One inlet of a robot's water monitor has a spare branch that must be stopped, yet can be opened later. Its mouth is a flat face 72 mm across. The bore is 51.6 mm for the first 15 mm, then narrows by a short taper to 50 mm and stays so to 29 mm deep. Two M8 set screws enter radially from opposite sides, 9 mm inside the mouth. The water stands at 8 bar, and crews work in wet gloves. Thirty are needed a year.

The water pushes the plug out with 0.8 MPa × 1,963 mm² = 1.6 kN, so each set screw holds about 0.8 kN. They enter drilled dimples 8.2 mm wide and 5.8 mm deep, which take the screws' full ends, and bear on them at about 17 MPa. Backing off two screws frees the cap. With the water still on, it would fly out with the whole 1.6 kN, so its 64 mm end face carries the warning "RELIEVE PRESSURE FIRST", engraved in letters 5 mm high: the crew shuts off every hose and opens the monitor's main valve before touching a screw.

It is turned from 6061 bar and anodised black. The warning is cut after that, 0.5 mm deep, so that it shows bright. The spigot is 28 mm long and stepped like the bore. Its O-ring groove lies 21 mm in, beyond the set screws' holes, where the bore is 50 mm and smooth.

A 76 mm collar seats on the mouth and sets the depth. The O-ring grips when the cap is drawn, so the collar has two opposed M8 threads for short screws that serve as lugs to twist it by. Outside it narrows to 64 mm, with a 20 mm boss at the end.

The model, in CadQuery:

```python
"""Branch cap."""

import cadquery as cq

PITCH = 1.25  # M8
GROOVE = (2.4, 4.2)  # depth and width for an O-ring's cord
EASE = 1.6
BRANCH_EASED = 15
BRANCH_END = 165
BRANCH_COLLAR = 72
BRANCH_BORE = 50
BRANCH_SPIGOT = 28
DIMPLE = 8.2

BRANCH_PIN_Y = 9 - BRANCH_END
CAP_LUG_Z = 7
WARNING = {"RELIEVE": 22, "PRESSURE": 14, "FIRST": -14}  # each line's place on the end face, clear of the boss

r, step = (BRANCH_BORE - 0.06) / 2, 0.5 - BRANCH_EASED
collar = BRANCH_COLLAR / 2 + 2
edge = 1

# The half section, with its square outside edges chamfered
cap = (
    cq.Workplane("XZ")
    .polyline(
        [
            (0, -BRANCH_SPIGOT),
            (r - edge, -BRANCH_SPIGOT),
            (r, edge - BRANCH_SPIGOT),
            (r, step),
            (r + EASE / 2, step),
            (r + EASE / 2, 0),
            (collar - edge, 0),
            (collar, edge),
            (collar, 14),
            (32, 18),
            (32, 36 - edge),
            (32 - edge, 36),
            (10, 36),
            (10, 44 - edge),
            (10 - edge, 44),
            (0, 44),
        ]
    )
    .close()
    .revolve(360, (0, 0), (0, 1))
)

# The groove for an O-ring that seals on the branch's bore
depth, width = GROOVE
groove = (
    cq.Workplane("XY", origin=(0, 0, 7 - BRANCH_SPIGOT - width / 2))
    .circle(BRANCH_BORE / 2 + 1)
    .circle(BRANCH_BORE / 2 - depth)
    .extrude(width)
)
cap = cap.cut(groove)

# Dimples for the branch's pins, ending in the drill's point
mouth = (BRANCH_BORE + EASE) / 2
floor = mouth - (5 + EASE / 2)
dimple = (
    cq.Workplane("YZ", origin=(0, 0, -BRANCH_END - BRANCH_PIN_Y))
    .polyline([(mouth, 0), (mouth, DIMPLE / 2), (floor, DIMPLE / 2), (floor - 0.3 * DIMPLE, 0)])
    .close()
    .revolve(360, (0, 0), (1, 0))
)
cap = cap.cut(dimple).cut(dimple.mirror("XZ"))

# Tapped M8 holes in the collar
drill = 8 - PITCH
thread_end = collar - 10.5
drill_end = thread_end - 2 * PITCH
tap = (
    cq.Workplane("XZ", origin=(0, 0, CAP_LUG_Z))
    .polyline(
        [
            (collar, 0),
            (collar, 4),
            (thread_end, 4),
            (thread_end, drill / 2),
            (drill_end, drill / 2),
            (drill_end - 0.3 * drill, 0),
        ]
    )
    .close()
    .revolve(360, (0, 0), (1, 0))
)
cap = cap.cut(tap).cut(tap.mirror("YZ"))

# engraved after anodising, 0.5 deep
for word, y in WARNING.items():
    letters = cq.Compound.makeText(word, 7, 1)  # capitals 5 high
    cap = cap.cut(letters.translate(cq.Vector(0, y, 36) - letters.BoundingBox().center))

result = cap
```
